- Job: protect the back of a capsule slip ring, and the leads that come out of it, from knocks and dust. The instrument is carried by hand and set down on its surroundings.
- It stands on a flat cover with three M3 threads on radius 26.5, at 60°, 180° and 300°. Bolted faces stay bare metal, as they carry the earth.
- Beside one of the two hoods, at 180°, a stow plunger stands on radius 38. Its knob is 16 across and, when pushed in, reaches that width 20.5 above the cover.
- Capsule: flange 44 mm across with its own screw heads, 6 high in all; body 25 across, 17 high.
- Up to three leads leave sideways at 0°, side by side. They are 22 mm wide together, and the thickest, 8.5, has its middle 9 above the cover.
- It comes off for service without unplugging the leads.
- Two per instrument, 80 a year.

The screws stand outside the capsule's flange, so the wall can hold them. It runs from a 46 mm bore to 60 mm outside, and the radius of 26.5 is its middle. Three long M3 screws go through the full height, which keeps the outside free of lugs.

The cup is 20 mm high with a 2 mm roof, leaving 1 mm above the capsule. A notch in the open edge, 24 wide and 14 high, lets the leads out; the thickest reaches 13.3. Because the notch is open at the bottom, the hood lifts off over leads that stay plugged in.

The notch alone wouldn't keep dust out: round a single 8.5 lead, 279 of its 336 mm² would stay open. So a block of soft foam rubber fills it, 25 wide, 15 high and 5 thick, with a hole for each lead and slit from below to each. The holes are punched 2 mm smaller than their leads: at full size, hardly any foam would be left between three that lie side by side. The block stays on the leads when the hood lifts off.

The stow plunger's knob sets the height. A hood 21 high would touch it when it is pushed in: both would reach radius 30, 20.5 above the cover, and the screws' play of 0.2 either way could make them collide. At 20, the hood's chamfered rim stays 0.7 mm from the knob.

At 80 a year a moulding tool isn't worthwhile. It is turned from 6061 bar, the notch is milled, and tumbling rounds the edges that leads and hands touch before anodising. The open edge is masked for that, so bare metal meets the cover and earths the hood.

The model, in build123d:

```python
"""Hood."""

import math
from dataclasses import dataclass
from build123d import *

CLEARANCE = {3: 3.4, 4: 4.5, 5: 5.5, 6: 6.6, 8: 9.0, 10: 11.0}
POINT = 0.3  # height of a drill's point, in diameters
LEAD = 0.5  # lead-in chamfer of every bore and spigot


@dataclass(frozen=True)
class Holes:
    """Like holes in one face, whose z points out of the metal."""

    face: Plane
    at: list
    d: float
    depth: float
    blind: bool = False
    pitch: float = 0  # tapped
    reamed: bool = False
    counterbore: tuple = (0, 0)  # diameter, depth
    countersink: float = 0

    @property
    def drill_d(self):
        return round(self.d - self.pitch + 0.01, 1)

    @property
    def drill_depth(self):
        return self.depth + 3 * self.pitch * self.blind

    @property
    def seats(self):
        """Where the screws' heads bear."""
        return [self.face.location * Pos(u, v, -self.counterbore[1]) for u, v in self.at]


def cleared(face, at, size, depth, counterbore=(0, 0)):
    return Holes(face, at, CLEARANCE[size], depth, counterbore=counterbore)


def top(z):
    return Plane.XY.offset(z)


def under(z):
    return Plane((0, 0, z), (1, 0, 0), (0, 0, -1))


def polar(r, angle):
    return r * math.cos(math.radians(angle)), r * math.sin(math.radians(angle))


def circle_of(count, r, start=0):
    return [polar(r, start + 360 * k / count) for k in range(count)]


def outline(points):
    """A polygon; a third number rounds that corner."""
    with BuildSketch() as sketch:
        with BuildLine():
            Polyline(*[p[:2] for p in points], close=True)
        make_face()
        for x, y, radius in (p for p in points if len(p) > 2):
            fillet(sketch.vertices().sort_by_distance((x, y, 0))[0], radius)
    face = sketch.face()
    return face if face.normal_at().Z > 0 else -face


def chamfered(profile):
    """The corners (r, z) of a turned profile; a third number chamfers that corner."""
    points = []
    for before, here, after in zip(profile[-1:] + profile, profile, profile[1:] + profile[:1]):
        corner = Vector(here[:2])
        cuts = [corner + (Vector(p[:2]) - corner).normalized() * here[2] for p in (before, after)] if len(here) > 2 else [corner]
        points += [(p.X, p.Y) for p in cuts]
    return points


def turn(profile):
    """Revolves a profile about z, in the piece that is being built."""
    revolve(Plane.XZ * outline(chamfered(profile)), Axis.Z)


def cut(face, sketch, depth):
    """Sinks a sketch into a face of the piece that is being built."""
    extrude(face * sketch, depth, dir=-face.z_dir, mode=Mode.SUBTRACT)


def drill(*patterns):
    """Sinks holes into the piece that is being built; threads are plain, at their major diameter."""
    for holes in patterns:
        r, core = holes.d / 2, holes.drill_d / 2
        profile = [(0, 0), (r, 0), (r, -holes.depth)]
        if holes.countersink:
            profile[1:2] = [(holes.countersink / 2, 0), (r, r - holes.countersink / 2)]
        if holes.counterbore[0]:
            d, depth = holes.counterbore
            profile[1:2] = [(d / 2, 0), (d / 2, -depth), (r, -depth)]
        if holes.blind and holes.pitch:
            profile += [(core, -holes.depth), (core, -holes.drill_depth)]
        profile.append((0, -holes.drill_depth - POINT * holes.drill_d * holes.blind))
        with Locations(*[holes.face.location * Pos(u, v) for u, v in holes.at]):
            add(Solid.revolve(Plane.XZ * outline(profile), 360, Axis.Z), mode=Mode.SUBTRACT)


CAPSULE_D = 25
HOOD_SCREWS = circle_of(3, 26.5, 60)
HOOD_D, HOOD_BORE, HOOD_HIGH, HOOD_ROOF, HOOD_NOTCH = 60, 46, 20, 2, (24, 14)  # any higher, it would come too near the stow plunger's knob
HOOD = [(0, HOOD_HIGH - HOOD_ROOF), (HOOD_BORE / 2, HOOD_HIGH - HOOD_ROOF), (HOOD_BORE / 2, 0, LEAD), (HOOD_D / 2, 0), (HOOD_D / 2, HOOD_HIGH, LEAD), (0, HOOD_HIGH)]
HOOD_HOLES = cleared(top(HOOD_HIGH), HOOD_SCREWS, 3, HOOD_HIGH)


def hood_notch(past=0):
    """A slit foam block, 25 x 15 x 5, closes it round the leads."""
    half = HOOD_NOTCH[0] / 2
    return outline([(CAPSULE_D / 2 - past, -half), (HOOD_D / 2 + past, -half), (HOOD_D / 2 + past, half), (CAPSULE_D / 2 - past, half)])


with BuildPart() as hood:
    turn(HOOD)
    cut(under(0), hood_notch(), HOOD_NOTCH[1])
    drill(HOOD_HOLES)

result = hood.part
```
